Required: a coupling from a servo to the control surface it turns, inside a tail fin. 40 a year, two per aircraft.

Distances run outward from the servo's mounting face. The servo's shaft is 10 mm, ends at 22 and has a 4 mm cross hole at 16. The mounting rib is 3 thick with an 18 mm hole, and the coupling must pass through that hole, already pinned to the servo. The surface's hollow shaft starts at 106; its bore is 10.05 mm for 50 mm, with a 4 mm cross pin at 142. With servo and surface centred, that pin is parallel to the servo's cross hole. A foam wall in between has a 12 mm hole, from about 70 onward.

Torque is 16 N m, with peaks of 24, reversing. The surface's air load adds about 100 N sideways. It is damp in there, and the part must come out again after years.

One end has to be a socket and the other a spigot, so I turn it in two steps: 16 mm for the first 24, then 10 mm to a length of 144. It starts 8 mm from the servo's face. The 16 mm end clears the rib's 18 mm hole, and the slim end the foam's 12.

The socket is 10.05 mm and 17 deep, so the servo's shaft enters 14 without bottoming. That leaves a wall of 3 mm. The spigot reaches 46 mm into the surface's shaft. Both cross holes are 4 mm.

The pin hole in the 10 mm end decides the material. At 24 N m the pin presses on its edge with 6 x 24,000 / (4 x 10²) = 360 MPa, back and forth. Aluminium would wear oval; quenched and tempered 42CrMo4 yields near 750. Zinc plating keeps it from rusting fast.

The slim end is 120 long, so it has a centre hole to steady it in the lathe.

CAD program (FreeCAD, mm):

```python
"""Root stub. Pinned to the servo on the bench, it goes in with it through the root rib.

z = 0 is the socket's mouth, 8 outward from the servo's face. v runs outward along the fin; that face lies at v = 109.
"""

import FreeCAD as App
import Part
from FreeCAD import Vector

FIN_ROOT = 108
SURFACE_SHAFT = 16
SURFACE_SHAFT_ENDS = (215, 954)
STUB_SEAT = (10.05, 50)  # reamed ends of the shaft: diameter and depth
SERVO_V = FIN_ROOT + 1
SERVO_SHAFT = 10
SERVO_PIN = 4
SERVO_PIN_Z = 16
ROOT_STUB_V = SERVO_V + 8
STUB_PINS = (SURFACE_SHAFT_ENDS[0] + 36, SURFACE_SHAFT_ENDS[1] - 36)  # punched out through the skins, they free servo and surface
ROOT_STUB = [(SURFACE_SHAFT, 24), (SERVO_SHAFT, STUB_PINS[0] + 10 - ROOT_STUB_V)], [(STUB_SEAT[0], 17)]
LEAD_IN = 0.5


def revolved(points):
    """The solid turned about z from a closed outline of radius and z."""
    outline = [Vector(r, 0, z) for r, z in points]
    face = Part.Face(Part.makePolygon(outline + outline[:1]))
    return face.revolve(Vector(0, 0, 0), Vector(0, 0, 1), 360)


def pin_hole(z):
    return Part.makeCylinder(SERVO_PIN / 2, 20, Vector(0, -10, z), Vector(0, 1, 0))


outside, inside = ROOT_STUB
(head, shoulder), (shank, length) = outside
bore, depth = inside[0]

# Radius and z along the turned steps, with a lead-in on each edge that is met from an end
part = revolved([
    (head / 2 - LEAD_IN, 0),
    (head / 2, LEAD_IN),
    (head / 2, shoulder - LEAD_IN),
    (head / 2 - LEAD_IN, shoulder),
    (shank / 2, shoulder),
    (shank / 2, length - LEAD_IN),
    (shank / 2 - LEAD_IN, length),
    (0, length),
    (0, depth),
    (bore / 2, depth),
    (bore / 2, LEAD_IN),
    (bore / 2 + LEAD_IN, 0),
])

for v in (SERVO_V + SERVO_PIN_Z, STUB_PINS[0]):
    part = part.cut(pin_hole(v - ROOT_STUB_V))
part = part.cut(Part.makeCone(0, 2.3, 4, Vector(0, 0, length - 4)))  # centre hole

result = part
Part.show(result)
```
